This part carries two wheel suspensions on one side of a rover and passes their loads into the chassis tub's 3 mm aluminium wall. Take as datum the wall's mid-length at the tub's underside: the wall is flat from 7 to 97 mm up, a tray lies across at 104 mm within 132 mm of the middle, and over the posts the wheel wells' roofs are at 174 mm or more. The wells' inner walls stand 2.2 mm inboard of the tub wall's outer face at the posts' height, and 1.3 mm at 160 mm up. The tub's wall holds sixteen M6 self-clinching nuts: at ±50, ±120, ±175 and ±225 mm, 17 mm up, and at ±50, ±120, ±200 and ±280 mm, 87 mm up. Two stub axles sit at ±85 mm, 52 mm up, each with a 20 mm pilot and four M6 threads on a 35 mm circle; two damper posts with 30 mm feet and a central M8 thread sit at ±260 mm, 143 mm up. Each stub brings up to 210 N m of bending, and each post 550 N acting 46 mm outboard of this part. It works outdoors, and 120 are needed a year.

A 3 mm wall can't take these moments at a point, so the plate spreads them. It is 8 mm 6061, laser-cut, with the holes drilled and the pilot bores reamed in a jig, because they set the axles' positions.

Sixteen M6 screws hold it in two rows, 70 mm apart, close above and below each axle. The stub and post screws are countersunk from the inboard face, which must lie flat on the tub and, at the ears, clear the wells' inner walls.

The lower edge starts at 7 mm, just where the tub's bend ends, and the middle stops at 103 mm, 1 mm under the tray. At 104 mm there would be no gap, and a plate that sits 0.3 mm high in its 6.6 mm holes would lift the tray off the tub; at 103 mm such a plate still clears it by 0.7 mm. Two ears rise to 160 mm for the posts. At the lower edge of a post's foot the ear is about 70 mm wide, and 550 N x 50 mm, taken to the middle of the plate's thickness, gives 27,500 / (70 x 8² / 6) = 37 MPa.

CAD program (build123d, mm):

```python
"""Side plate. Carries the stub axles and shock posts of one side; x runs along the wall from its mid-length, and y up from the ground, so that the tub's underside lies at y = 188; inboard face at z = 0."""

import functools
import math
from build123d import *

WHEELBASE = 520
TYRE_D = 315  # 4.10-6, 114 wide
AXLE_Y, AXLE_Z = WHEELBASE / 2, TYRE_D / 2
CLEAR = {3: 3.4, 4: 4.5, 5: 5.5, 6: 6.6, 8: 9}  # clearance holes, ISO 273
SUNK = 2.24  # countersunk head over thread diameter, ISO 10642
TUB_H = 104
TUB_Z = 188
TUB_TOP = TUB_Z + TUB_H
SIDE_T, SIDE_Z, SIDE_FOOT, SIDE_END, SIDE_EAR = 8, 195, 240, 300, 22  # side plates
TRAY_GAP = 1  # keeps a plate that sits high in its holes off the tray
SIDE_ROWS = {205: (50, 120, 175, 225), 275: (50, 120, 200, 280)}  # near the tub's corners, round the axles and under the posts
SIDE_SCREWS = [(way * y, z) for z, row in SIDE_ROWS.items() for way in (-1, 1) for y in row]
PIVOT_Y, PIVOT_Z = 85, 240
STUB_PILOT = 20
STUB_PCD = 35
SHOCK_EYE_Z, SHOCK_L = 38.5, 135  # lower eye over the axle; eye to eye, unladen
SHOCK_Z = AXLE_Z + SHOCK_EYE_Z
POST_Z = SHOCK_Z + SHOCK_L
POST_D = (30, 16)


def polar(d, angles):
    return [(d / 2 * math.cos(math.radians(a)), d / 2 * math.sin(math.radians(a))) for a in angles]


def both_sides(half):
    """A closed outline from its right half."""
    return half + [(-x, y) for x, y in reversed(half) if x]


def face_at(x, y, z, way):
    return Plane((x, y, z), z_dir=way).location


STUB_SCREWS = polar(STUB_PCD, range(45, 360, 90))


def revolved(profile):
    """A round body about z from its (radius, z) section."""
    with BuildPart(mode=Mode.PRIVATE) as body:
        with BuildSketch(Plane.XZ):
            Polygon(*profile, align=None)
        revolve(axis=Axis.Z)
    return body.part


@functools.cache
def countersunk(d, through):
    """A clearance hole from z = 0 down, countersunk for ISO 10642."""
    r, head = CLEAR[d] / 2, SUNK * d / 2
    return revolved([(0, 0), (head, 0), (r, r - head), (r, -through), (0, -through)])


SIDE_SUNK = {6: [(y + u, PIVOT_Z + v) for y in (-PIVOT_Y, PIVOT_Y) for u, v in STUB_SCREWS], 8: [(-AXLE_Y, POST_Z), (AXLE_Y, POST_Z)]}

top = POST_Z + POST_D[0] / 2 + 2
with BuildPart() as plate:
    with BuildSketch() as outline:
        Polygon(*both_sides([(SIDE_FOOT, SIDE_Z), (SIDE_END, TUB_TOP - 30), (AXLE_Y + SIDE_EAR, top), (AXLE_Y - SIDE_EAR, top), (AXLE_Y - 2.5 * SIDE_EAR, TUB_TOP - TRAY_GAP)]), align=None)
        fillet(outline.vertices(), 10)
        with Locations(*SIDE_SCREWS):
            Circle(CLEAR[6] / 2, mode=Mode.SUBTRACT)
        with Locations((-PIVOT_Y, PIVOT_Z), (PIVOT_Y, PIVOT_Z)):
            Circle(STUB_PILOT / 2, mode=Mode.SUBTRACT)
    extrude(amount=SIDE_T)
    for d, places in SIDE_SUNK.items():
        with Locations(*[face_at(y, z, 0, (0, 0, -1)) for y, z in places]):
            add(countersunk(d, SIDE_T), mode=Mode.SUBTRACT)

result = plate.part
```
